Two of these bevel gears in each car differential pass torque to the half shafts, so 300,000 are needed a year. All stations count from the point where the gear axes cross. Four pinions with 10 teeth, module 5, 25° pressure angle and 17 mm face stand at 90° round the axis and must drive a gear of 14 teeth. A thrust washer, 39 by 60 mm and 1 mm thick, lies against the case at 33.08 mm; behind it a 38 mm bore runs on to 42 mm. The half shaft has an involute spline with 27 teeth, module 1. Peak torque is 2,250 N m a side, with slow relative turning in gear oil.

At 2,250 N m each of the four meshes carries 562/0.028 = 20 kN, so tooth strength settles the material: 20MnCr5, case-hardened 0.8 mm deep. At 300,000 a year I forge the straight teeth to shape. Their feet are spread, which strengthens the root and lets the gear leave the die.

- **Thrust face:** it stands at 32 mm, leaving 0.08 mm of play with the washer. The teeth push back with about 30 kN, or 19 MPa on the washer.
- **Hub:** 37.92 mm across and 8 mm long, it turns in the 38 mm bore and ends 2 mm short of its floor. A 0.5 mm radius joins it to the face.
- **Spline:** broached right through, 22 mm long. With 1 mm of contact depth the flanks see about 280 MPa, another reason for a hard case.

Hub and thrust face are ground after hardening, since both are sliding surfaces.

The part in CadQuery (millimetres):

```python
"""Side gear."""

import math
import cadquery as cq


def polar(radius, angle):
    return radius * math.cos(math.radians(angle)), radius * math.sin(math.radians(angle))


PLAY = 0.08
HARD_ROOT = 0.5
BEVEL_MODULE, SIDE_TEETH, PINION_TEETH, BEVEL_FACE, BEVEL_PRESSURE = 5, 14, 10, 17, 25
CONE_LENGTH, BEVEL_BACKLASH, BEVEL_FOOT = BEVEL_MODULE * math.hypot(SIDE_TEETH, PINION_TEETH) / 2, 0.2, 6
SIDE_BACK = 32
SIDE_HUB_D = 38
SIDE_HUB = 8
SPLINE_TEETH, SPLINE_MINOR, SPLINE_MAJOR = 27, 26, 28.5  # half shaft spline, ISO 4156, module 1, 30 deg


def toothed(teeth, flank, level):
    """The outline of a gear with a tooth on +x; flank lists (radius, half of the tooth's angle) from root to tip."""
    root, tip = flank[0][0], flank[-1][0]
    wire = cq.Workplane("XY", origin=(0, 0, level))
    for k in range(teeth):
        middle = 360 * k / teeth
        rise, fall = ([polar(r, middle + side * a) for r, a in flank] for side in (-1, 1))
        following = polar(root, middle + 360 / teeth - flank[0][1])
        wire = (
            wire.spline(rise)
            .threePointArc(polar(tip, middle), fall[-1])
            .spline(fall[::-1])
            .threePointArc(polar(root, middle + 180 / teeth), following)
        )
    return wire.close().val()


def bevel_blank(teeth, mate, back):
    """Corners (radius, z) from the toe over the tips and the back cone to the thrust face; the apex is the origin."""
    cone, toe = math.atan2(teeth, mate), CONE_LENGTH - BEVEL_FACE
    corners = [(along * math.sin(cone) + above * math.cos(cone), along * math.cos(cone) - above * math.sin(cone))
               for along, above in ((toe, -3.5), (toe, 4), (CONE_LENGTH, 5), (CONE_LENGTH, -5.5))]
    return [*corners, (corners[-1][0] - 1, back)]


def bevel(teeth, mate, back):
    """Straight bevel teeth with one on +x. Their feet spread, so that they leave the forging die."""
    cone = math.atan2(teeth, mate)
    base = math.asin(math.sin(cone) * math.cos(math.radians(BEVEL_PRESSURE)))

    def unwound(angle):
        angle = max(angle, base)
        return math.acos(math.cos(angle) / math.cos(base)) / math.sin(base) - math.acos(math.tan(base) / math.tan(angle))

    half = math.pi / 2 / teeth - BEVEL_BACKLASH / (BEVEL_MODULE * teeth) + unwound(cone)
    angles = [cone + math.atan(height * BEVEL_MODULE / CONE_LENGTH) for height in (-1, -0.6, -0.25, 0.1, 0.45, 0.8)]
    flank = [(math.tan(a), math.degrees(half - unwound(a)) + (a == angles[0]) * BEVEL_FOOT / teeth) for a in angles]
    sections = [toothed(teeth, [(z * slope, width) for slope, width in flank], z) for z in (8, back + 1)]

    profile = bevel_blank(teeth, mate, back)
    blank = (
        cq.Workplane("XZ")
        .polyline([(0, profile[0][1]), *profile, (0, back)])
        .close()
        .revolve(360, (0, 0, 0), (0, 1, 0))
    )
    return cq.Workplane(obj=cq.Solid.makeLoft(sections, True)).intersect(blank)


def spline_corners():
    pitch = 360 / SPLINE_TEETH
    return [polar(d / 2, pitch * (k + part)) for k in range(SPLINE_TEETH)
            for d, part in ((SPLINE_MINOR, -0.36), (SPLINE_MAJOR, -0.13), (SPLINE_MAJOR, 0.13), (SPLINE_MINOR, 0.36))]


def make_side_gear():
    hub = (
        cq.Workplane("XY", origin=(0, 0, SIDE_BACK))
        .circle((SIDE_HUB_D - PLAY) / 2)
        .extrude(SIDE_HUB)
        .faces(">Z")
        .edges()
        .chamfer(0.5)
    )
    reach = SIDE_HUB_D / 2 + 1
    hub_root = cq.selectors.BoxSelector(
        (-reach, -reach, SIDE_BACK - 0.1), (reach, reach, SIDE_BACK + 0.1), boundingbox=True
    )
    bore = cq.Workplane("XY").polyline(spline_corners()).close().extrude(SIDE_BACK + SIDE_HUB)
    return (
        bevel(SIDE_TEETH, PINION_TEETH, SIDE_BACK)
        .union(hub)
        .edges(hub_root)
        .fillet(HARD_ROOT)
        .cut(bore)
    )


result = make_side_gear()
```
